- The iron of the rotor in a four-pole, 50 Hz capacitor motor that drives a small vacuum pump at about 1,400 rpm.
- 20,000 a year, one in each motor.
- Positions count from the shaft axis and the core's mid-length.
- Stator around it: bore 50 mm, 40 mm long, 16 slots. The air gap is 0.3 mm on the radius.
- Shaft through it: ground to 17.03 mm. The core passes on the motor's torque, estimated at 0.8 N·m at most and still to be tested.
- Aluminium cage: cast into the core. Its bars run from face to face and join in rings of 27 mm inside and 48.4 mm outside diameter.
- The motor must start from any angle, without the rotor locking to the stator's teeth.
- Continuous duty in room air at 5 to 40 °C.

At rest the field sweeps the rotor at the full 50 Hz, and solid iron would carry eddy currents. The core is therefore a stack of stamped M400-50A sheets, 40 mm long to match the stator.

Its diameter is 49.4 mm, which gives the 0.3 mm gap. The bore is 17 mm, 0.03 mm tight on the shaft, so the press fit carries the torque without a key.

Twenty-two slots hold the cage's bars. Each widens outward from 1.2 to 3.4 mm. The teeth between them stay about 3 mm wide along their length, so no part of a tooth chokes the flux. A 1 mm slit opens each slot to the air gap; a closed bridge of iron there would let flux pass from tooth to tooth and miss the bar.

The slots twist by 22.5° over the length. That is one stator slot, 360 / 16, so no rotor tooth lines up with a stator tooth over its whole length.

The part in CadQuery (millimetres):

```python
"""Rotor core."""

import cadquery as cq

SHAFT_D = 17
STATOR_BORE = 50
STACK = 40
AIR_GAP = 0.3
SLOTS = 16
BARS = 22
BAR_SLIT = 1
SKEW = 360 / SLOTS
BAR_SIDE = [(14.4, 0.55, 0.5), (23.9, 1.85, 1.1)]  # radius, half width, corner radius


def rotor_slots():
    """Deep slots between parallel teeth, slit open to the air gap and skewed by one stator slot."""
    (x1, y1, r1), (x2, y2, r2) = BAR_SIDE
    section = (
        cq.Sketch()
        .polygon([(x1, -y1), (x2, -y2), (x2, y2), (x1, y1), (x1, -y1)])
        .vertices("<X")
        .fillet(r1)
        .reset()
        .vertices(">X")
        .fillet(r2)
        .reset()
        .push([(STATOR_BORE / 2, 0)])
        .rect(4, BAR_SLIT)
        .reset()
        .clean()
    )
    slot = (
        cq.Workplane("XY", origin=(0, 0, -STACK / 2))
        .placeSketch(section)
        .twistExtrude(STACK, SKEW, combine=False)
        .val()
    )
    return cq.Workplane("XY").polarArray(0, 0, 360, BARS).eachpoint(lambda loc: slot.moved(loc))


stock = 0

core = (
    cq.Workplane("XY")
    .cylinder(STACK, STATOR_BORE / 2 - AIR_GAP)
    .faces(">Z")
    .workplane()
    .hole(SHAFT_D - 2 * stock)
    .cut(rotor_slots())
)

result = core
```
